A guide block slides in an open steel channel, and dust falls into the gap along either side. Close that gap. Distances are from the centre line, heights from the channel's underside.

- The block's flank stands at 18.7, above a ledge at height 27 that reaches out to 21.
- The channel's wall runs from 21.5 to 30, and its top is at height 29.
- Block and end caps are 68 long together, with a 0.8 plate beyond each.
- A steel strip is already chosen to stiffen the seal: 0.8 thick and 66 long, lying on the flank from height 27 to 31.4. Its end tabs, 2.2 high and centred on height 29.3, hook into the plates.
- The customer's load may overhang at height 33.
- Drag must be low, as little motor torque is spare.
- Grease, light dust, speeds up to 400 mm/s.

Two per stage, 20,000 a year.

Drag rules out a solid block of rubber on the wall, so I use a thin lip. The seal is NBR, which stands grease, pressed and cured straight onto the steel strip, which is first roughened and coated with a bonding agent, as bare steel would not hold the rubber. That leaves no joint to glue afterwards, and the rubber fills the 1 mm beyond each end of the strip.

The body sits on the ledge and ends at 21.1, 0.4 mm short of the wall. From it a roof 1 mm thick reaches over the wall and turns down into a lip with a land 0.7 mm wide. Moulded, the lip ends at height 28.75, so the wall lifts it by 0.25 mm. The hollow under the roof lets it bend instead of being crushed, which keeps the drag low.

The lip is 69.6 mm long and covers the end plates' edges as well. The body's top is at height 32, 1 mm under an overhanging load.

A rubber web 0.5 mm thick closes each end of the hollow, from the roof down to height 28.75 like the lip. An open end would leave 1.4 mm above the wall, where dust on the wall's top gets in behind the lip and can drop through the 0.4 mm gap. The wall squeezes each web by 0.25 of its 1.65 mm, or 15%. The web bears on only 1.9 x 0.5 mm, so with rubber of about 5 MPa that takes some 0.7 N, which adds little drag.

The part in FreeCAD (millimetres):

```python
"""Side seal."""

import FreeCAD as App
import Part
from FreeCAD import Vector

RAIL_H = 29
BLOCK_L = 54
BLOCK_W = 37.4
LEDGE_Z = 27
VALLEY_Z = 32
PLATE_T = 7
INNER_L = BLOCK_L + 2 * PLATE_T  # between the seal plates
SEAL_PLATE_T = 0.8
SEAL_SQUEEZE = 0.25  # the lips are drawn as moulded, so far into the rail
BACKING_L = INNER_L - 2  # rubber fills the rest and takes up the error of length
BACKING_T = 0.8
BACKING_H = 4.4
BACKING_R = 0.4
TAB_H = 2.2
TAB_L = 1.8
TAB_Z = 29.3
SIDE_BODY_X, SIDE_ROOF_X, SIDE_LIP_X = 21.1, 23, 24.1
SIDE_ROOF_Z, SIDE_WALL, SIDE_LIP_LAND, SIDE_LIP_Z = 31.4, 1, 0.7, RAIL_H - SEAL_SQUEEZE
SIDE_WEB_T = 0.5  # thin, to add little drag


def across(outline, y, length):
    """A prism along the rail, centred at y, from an outline in x and height."""
    points = [Vector(px, y - length / 2, pz) for px, pz in outline]
    return Part.Face(Part.makePolygon(points + points[:1])).extrude(Vector(0, length, 0))


def both_sides(half):
    """An outline from the corners of its right half."""
    return [*half, *((-x, z) for x, z in reversed(half))]


def backing_outline():
    """A strip with a tab at each end, in y and height."""
    body, tab, low, high = BACKING_L / 2, INNER_L / 2 + TAB_L, TAB_Z - TAB_H / 2, TAB_Z + TAB_H / 2
    return both_sides([(body, LEDGE_Z), (body, low), (tab, low), (tab, high), (body, high), (body, LEDGE_Z + BACKING_H)])


def make_seal_backing():
    points = [Vector(BLOCK_W / 2, y, z) for y, z in backing_outline()]
    blank = Part.Face(Part.makePolygon(points + points[:1])).extrude(Vector(BACKING_T, 0, 0))
    middle = BLOCK_W / 2 + BACKING_T / 2
    corners = [e for e in blank.Edges if abs(e.CenterOfMass.x - middle) < 1e-4]
    return blank.makeFillet(BACKING_R, corners)


x, under, backing = BLOCK_W / 2, SIDE_ROOF_Z - SIDE_WALL, make_seal_backing()
body = Part.makeBox(SIDE_BODY_X - x, INNER_L, VALLEY_Z - LEDGE_Z, Vector(x, -INNER_L / 2, LEDGE_Z))
body = body.cut(backing)

# the lip runs on the rail's wall
lip = across([(SIDE_BODY_X, under), (SIDE_ROOF_X - SIDE_WALL / 2, under), (SIDE_LIP_X - SIDE_LIP_LAND, SIDE_LIP_Z), (SIDE_LIP_X, SIDE_LIP_Z),
              (SIDE_LIP_X, RAIL_H + SIDE_LIP_LAND), (SIDE_ROOF_X, SIDE_ROOF_Z), (SIDE_BODY_X, SIDE_ROOF_Z)],
             0, INNER_L + 2 * SEAL_PLATE_T)

webs = []
for end in (-1, 1):  # a web keeps dust out of each end of the hollow under the roof
    webs.append(across([(SIDE_BODY_X, under), (SIDE_BODY_X, SIDE_LIP_Z), (SIDE_LIP_X - SIDE_LIP_LAND, SIDE_LIP_Z), (SIDE_ROOF_X - SIDE_WALL / 2, under)],
                       end * (INNER_L / 2 + SEAL_PLATE_T - SIDE_WEB_T / 2), SIDE_WEB_T))

result = body.multiFuse([lip, *webs]).removeSplitter()
Part.show(result)
```
